Please design the jaw of a small three-jaw puller. Each tool has three, so 150,000 a year. It hooks behind a gear or bearing and pulls it toward the hub.

Datum: the jaw's pivot. "Forward" is toward the claw, "in" is toward the screw.

- The pivot is a bolt with a 5 mm shank, between two flat links 7 mm apart and 12 mm wide.
- The claw faces in and bears 47 to 48.5 mm forward. Parts are up to 20 mm wide, and their rims must clear the arm.
- The back end needs a second hook, facing out and bearing 36.5 mm back, for use with the jaw turned end for end.
- When pulling, the hub's pivot lies about 18 mm in and 22 mm back. The end of the hub's lug, 11 mm high, lies about 11 mm in and 23 mm back, and the jaw must rest on it.

The part pulls the claw forward with 3.4 kN, along the line from the hub's pivot to the claw, and the lug pushes with up to 2.3 kN. Users will overload it, and it must bend, not snap. Keep it light and cheap, and fit for damp.

An overloaded hook should open slowly, so I want a tough steel with its grain following the bend. The jaw is drop forged in 42CrMo4, tempered to about 38 HRC, zinc plated and baked. At 150,000 a year the dies pay. The parting lies in the middle plane, with 5 degrees of draft.

The claw is 10 mm deep with a 3 mm throat radius. Its face slopes 1.5 mm toward the tip, so it hooks in. The arm bows outward, and 20 mm from the claw it is still about 9 mm outside the tip.

Both ends are 8 mm thick and the web is 5 mm, to save mass. The web is most stressed 34 mm forward, where it is 10 mm wide and the pull passes 14 mm from its middle: 3,400 × 14 / 83 + 3,400 / 50 = 640 MPa, against a yield of about 1,050.

A 13 mm boss brings the pivot up to 7 mm, so the links rub there and not on the web. Its hole is drilled 5.3 mm. The toe's bearing face is sheared in trimming.

The part in CadQuery (millimetres):

```python
"""Jaw."""

import math

import cadquery as cq

DRAFT = 5  # degrees
LUG_T = 7
PIVOT_HOLE_D = 5.3  # ISO 273 fine
END_T, EDGE_R = 8, 1.5
BACK_EDGE_R, BACK_OFFSET = 3, 0.1  # the claw's back is rounder than the other edges
WEB_T, WEB_FROM, WEB_TO, WEB_SLANT, RAMP = 5, -23, 34, -8, 2
PAD_D, PAD_EDGE_R = 13, 0.8  # the boss round the pivot, as thick as a lug
CLAW_Y, CLAW_TOP, CLAW_ROOT_X, CLAW_TIP_X, CLAW_HOOK, THROAT_R = 47, 55.5, 3, -7, 1.5, 3
TOE_Y, SOLE_Y, TOE_ROOT_X, TOE_TIP_X, TOE_R = -36.5, -43, -0.5, 7.5, 3
HEEL_X, HEEL_R = -10, 5
TRIM, TRIM_L, TRIM_W, TRIM_R, SKIM = 1, 12, 6, 2, 0.2  # the trim die shears the toe's face; it keeps a draft
JAW_CORNERS = [  # x, y and radius of the outline
    (HEEL_X, SOLE_Y, HEEL_R),
    (TOE_TIP_X, SOLE_Y, TOE_R),
    (TOE_TIP_X, TOE_Y + TRIM, 2),
    (TOE_ROOT_X, TOE_Y + TRIM, 2),
    (TOE_ROOT_X, -24, 45),
    (14.5, 17, 90),
    (11, CLAW_TOP, 8),
    (-1.5, CLAW_TOP, 7),
    (CLAW_TIP_X, CLAW_Y, 2),
    (CLAW_ROOT_X, CLAW_Y + CLAW_HOOK, THROAT_R),
    (CLAW_ROOT_X, 24, 80),
    (-11.5, -10, 80),
]
BACK_CORNERS = [(60, -60, 5), *JAW_CORNERS[5:9], (-90, -60, 5)]  # along the claw's round back, and wide of the rest


def rounded(corners):
    """A closed outline with an arc of its own radius at each corner."""
    outline = cq.Workplane("XY")
    points = [cq.Vector(x, y) for x, y, _ in corners]
    for i, (_, _, radius) in enumerate(corners):
        corner = points[i]
        back = (points[i - 1] - corner).normalized()
        ahead = (points(i + 1) if callable(points) else points[(i + 1) % len(points)]) - corner
        ahead = ahead.normalized()
        half = back.getAngle(ahead) / 2
        setback = radius / math.tan(half)
        start = corner + back * setback
        middle = corner + (back + ahead).normalized() * (radius / math.sin(half) - radius)
        end = corner + ahead * setback
        outline = outline.lineTo(start.x, start.y) if i else outline.moveTo(start.x, start.y)
        outline = outline.threePointArc((middle.x, middle.y), (end.x, end.y))
    return outline.close()


def forged_layer(outline, height, edge_r):
    """What one die forms of an outline: drafted walls, with a round edge."""
    return outline.extrude(height, taper=DRAFT).faces(">Z").edges().fillet(edge_r)


def jaw_forging():
    back = rounded(BACK_CORNERS).offset2D(BACK_OFFSET)
    run = RAMP * WEB_T / (END_T - WEB_T)
    web_gap = (  # the thick ends ramp down to the web
        cq.Workplane("YZ")
        .polyline([
            (WEB_FROM + run, 0),
            (WEB_TO - run, 0),
            (WEB_TO + RAMP, END_T / 2),
            (WEB_FROM - RAMP, END_T / 2),
        ])
        .close()
        .extrude(CLAW_Y, both=True)
        .rotate((0, 0, 0), (0, 0, 1), WEB_SLANT)
    )
    trim = (
        cq.Workplane("XY", origin=(TOE_ROOT_X - SKIM + TRIM_L / 2, TOE_Y + TRIM_W / 2, 0))
        .placeSketch(cq.Sketch().rect(TRIM_L, TRIM_W).vertices().fillet(TRIM_R))
        .extrude(END_T, taper=-DRAFT)
    )
    return (
        forged_layer(rounded(JAW_CORNERS), END_T / 2, EDGE_R)
        .intersect(forged_layer(back, END_T / 2, BACK_EDGE_R))
        .cut(web_gap)
        .union(forged_layer(rounded(JAW_CORNERS), WEB_T / 2, EDGE_R))
        .union(forged_layer(cq.Workplane("XY").circle(PAD_D / 2), LUG_T / 2, PAD_EDGE_R))
        .cut(trim)
        .mirror("XY", union=True)
    )


pivot_hole = cq.Workplane("XY").circle(PIVOT_HOLE_D / 2).extrude(LUG_T, both=True)

result = jaw_forging().cut(pivot_hole)
```
